At the end of a robot's wrist, this piece carries the bearing of the tool flange. The wrist body's end face is the datum. The body has a 60.01 mm bore and six M3 threads on 67 mm. Inside it a gear ring ends 5 mm below the datum, with six M3 screw heads, 3 mm high, on a 54 mm circle, midway between the threads. The gear's thin cup, 42.9 mm across, turns inside and reaches 11.5 mm above the datum. The bearing is 80 mm across and 12 mm wide, and starts at 13 mm. Its outer ring takes the same six screws. The tool weighs 6 kg, with its centre up to 125 mm from the bearing's. Grease must stay in and be renewable: an O-ring in the datum face seals against this piece, and old grease leaves through the body. The wrist is 86 mm across. We need 500 a year.

The bearing must run true to the gear, so the ring locates in the bore that also holds the gear. It is turned from aluminium 7075-T6, then drilled and notched.

A 60 mm spigot enters the body and stops 0.2 mm above the gear ring. Six 8 mm notches let it pass over the screw heads with 0.3 mm to spare. The 45 mm bore leaves 1 mm round the turning cup.

At the top an 80.01 mm seat holds the bearing over 5 mm of its width. With an 86 mm outside this leaves a 3 mm rim. The M3 screws run through bearing and ring into the body, so one set clamps everything. The datum lies 19 mm behind the bearing's centre, so the tool pulls there with up to 8.5 N m, which adds about 84 N to the worst screw. An O-ring recess under the bearing and a plugged M4 port in the side serve the grease.

The model, in OpenSCAD:

```openscad
// Wrist ring. z runs from the wrist's centre toward the tool; the datum, the body's end face, lies at z = 66.

$fn = 96;
eps = 0.01;

STOCK = 3;
LEAD_IN = 0.5;
CLEAR_3 = 3.4;
TIGHT = 0.01;
FINE_CORD = 1;  // cord of the small face O-rings
GLAND = 0.75;   // depth of the recess that backs each from outside

FLANGE_BEARING_OD = 80;
FLANGE_BEARING_OUTER_PCD = 67;
WAVE_17_OD = 60;
WRIST_R = 43;
WRIST_FACE = 66;
TWIST_SPLINE_Z = 61;
FLANGE_BEARING_Z = 79;
FLANGE_SEAL = 58;
RING_SPIGOT = TWIST_SPLINE_Z + 0.2;
RING_NOTCH = TWIST_SPLINE_Z + 3.3;  // the spigot is notched over the spline's screw heads
RING_END = 84;
RING_BORE = 45;
RING_BORE_END = 77;
RING_RECESS = 56;

// The turned piece, with a lead-in on each square outer corner.
module wrist_ring() {
    spigot = WAVE_17_OD / 2;
    bore = RING_BORE / 2;
    recess = RING_RECESS / 2;
    seal = FLANGE_SEAL / 2 + FINE_CORD;
    seat = (FLANGE_BEARING_OD + TIGHT) / 2;
    gland_z = FLANGE_BEARING_Z - GLAND;
    seal_edge = 0.2;
    recess_edge = 0.4;

    rotate_extrude($fn = 360)
        polygon([
            // outside
            [spigot - LEAD_IN, RING_SPIGOT],
            [spigot, RING_SPIGOT + LEAD_IN],
            [spigot, WRIST_FACE],
            [WRIST_R - LEAD_IN, WRIST_FACE],
            [WRIST_R, WRIST_FACE + LEAD_IN],
            [WRIST_R, RING_END - LEAD_IN],
            [WRIST_R - LEAD_IN, RING_END],
            // inside
            [seat + LEAD_IN, RING_END],
            [seat, RING_END - LEAD_IN],
            [seat, FLANGE_BEARING_Z],
            [seal + seal_edge, FLANGE_BEARING_Z],
            [seal, FLANGE_BEARING_Z - seal_edge],
            [seal, gland_z],
            [recess + recess_edge, gland_z],
            [recess, gland_z - recess_edge],
            [recess, RING_BORE_END],
            [bore + LEAD_IN, RING_BORE_END],
            [bore, RING_BORE_END - LEAD_IN],
            [bore, RING_SPIGOT + LEAD_IN],
            [bore + LEAD_IN, RING_SPIGOT]
        ]);
}

module notches() {
    w = WAVE_17_OD + 2;
    h = 8;
    over = STOCK + 1;
    for (a = [0, 60, 120])
        rotate([0, 0, a])
            translate([-w / 2, -h / 2, RING_NOTCH - over])
                cube([w, h, over]);
}

module screws() {
    depth = 13;
    for (a = [30 : 60 : 330])
        rotate([0, 0, a])
            translate([FLANGE_BEARING_OUTER_PCD / 2, 0, WRIST_FACE - eps])
                cylinder(d = CLEAR_3, h = depth + 2 * eps);
}

// One of the two engraved marks that stand in line at an axis's zero.
module tick(length, depth = 0.8) {
    tip = 0.05;
    hull()
        for (x = [-length / 2, length / 2])
            translate([x, 0, tip - depth])
                cylinder(r1 = tip, r2 = 2 * depth, h = 2 * depth - tip);
}

module grease() {
    depth = 21;
    translate([WRIST_R - depth, 0, 74])
        rotate([0, 90, 0])
            cylinder(d = 4, h = depth + eps);
}

difference() {
    wrist_ring();
    notches();
    screws();
    translate([-WRIST_R, 0, 75])
        rotate([0, -90, 0])
            tick(22);
    grease();
}
```
